- A robot's lifting carriage trails a loop of two thin leads and a hose. This part holds the loop's moving end.
- Datum: the lower edge of the carriage's flat side face. x runs along the face, y up, z outward.
- Carriage: the face is 9 mm high, with M3 threads at x = 22 and 32, y = 4.5.
- Cable clip: two M3 screws 22 mm apart along x, centred at x = 66, y = 42. The clip lies on the inward side of the plane z = 0.
- At the bottom of travel the part stands between two pulleys. One, 72 mm across, comes to z = −4 near x = 85, up to y = 24. The other, 28 mm across, comes to z = +7 near x = 63, up to y = 29. As the carriage rises, the foot also passes the belt of a third pulley, which comes to z = +4.6 near x = 20.
- Load: 5 N from the cables, any direction.
- Clean room. 150 a year.

The two pulleys leave a slot about 11 mm wide, and the clip must sit above both. A flat plate does this without a bend: 3 mm of 5052 sheet against the carriage's face, occupying z = 0 to 3.

Laser cutting makes the cranked outline in one pass. A foot 9 mm high matches the carriage's edge. An arm 12 mm wide rises between the pulleys, and a head from y = 35 to 49 carries the clip.

Sideways load is the worse one. The clip sits 34 mm beyond the outer screw and 37.5 mm above it, so 5 N acts 50.6 mm away and gives 253 N mm, part bending and part twist. With the countersink counted as cut right through, a 2.3 × 3 section is left there. Taken all as bending, that is 253 / 3.4 = 74 MPa, well below the sheet's yield.

The foot's screws are countersunk, as the third pulley's belt passes only 1.6 mm in front of the sheet. The clip's screws thread straight into the 3 mm sheet, so no nuts are needed there.

CAD program (FreeCAD, mm):

```python
"""Loop bracket."""

import FreeCAD as App
import Part
from FreeCAD import Vector

FLOOR_T = 9
CLEARANCE = {3: 3.4, 4: 4.5, 5: 5.5, 6: 6.6}
COUNTERSINK = 2.24  # ISO 10642 head, in diameters


def outline(*corners):
    """A face through corners (x, y, fillet radius), left sharp."""
    points = [Vector(x, y, 0) for x, y, r in corners]
    return Part.Face(Part.makePolygon(points + points[:1]))


def slab(corners, thickness):
    """The outline's plate, standing on z = 0, with its upright edges rounded."""
    body = outline(*corners).extrude(Vector(0, 0, thickness))
    for radius in sorted({r for x, y, r in corners}):
        middles = [Vector(x, y, thickness / 2) for x, y, r in corners if r == radius]
        edges = [e for e in body.Edges if any(e.CenterOfMass.distanceToPoint(m) < 0.001 for m in middles)]
        body = body.makeFillet(radius, edges)
    return body


BRACKET_SCREWS = [(x, FLOOR_T / 2) for x in (22, 32)]
BRACKET_T, CLIP_AT, CLIP_PITCH = 3, (66, 42), 22
BRACKET_CORNERS = [
    (17, 0, 2),
    (47, 0, 2),
    (59, 14, 2),
    (59, 35, 2),
    (83, 35, 2),
    (83, 49, 2),
    (47, 49, 2),
    (47, 14, 3),
    (42, FLOOR_T, 3),
    (17, FLOOR_T, 2),
]

bracket = slab(BRACKET_CORNERS, BRACKET_T)

over = 0.5  # the tool starts above the mouth

# foot: countersunk for M3, from the top
d, head = CLEARANCE[3], COUNTERSINK * 3
sink = (head - d) / 2
for x, y in BRACKET_SCREWS:
    bore = Part.makeCylinder(d / 2, BRACKET_T + 2 * over, Vector(x, y, -over))
    cone = Part.makeCone(d / 2, head / 2 + over, sink + over, Vector(x, y, BRACKET_T - sink))
    bracket = bracket.cut(bore).cut(cone)

# clip: tapped M3, through
for side in (1, -1):
    x, y = CLIP_AT[0] + side * CLIP_PITCH / 2, CLIP_AT[1]
    bracket = bracket.cut(Part.makeCylinder(3 / 2, BRACKET_T + 2 * over, Vector(x, y, -over)))

result = bracket
Part.show(result)
```
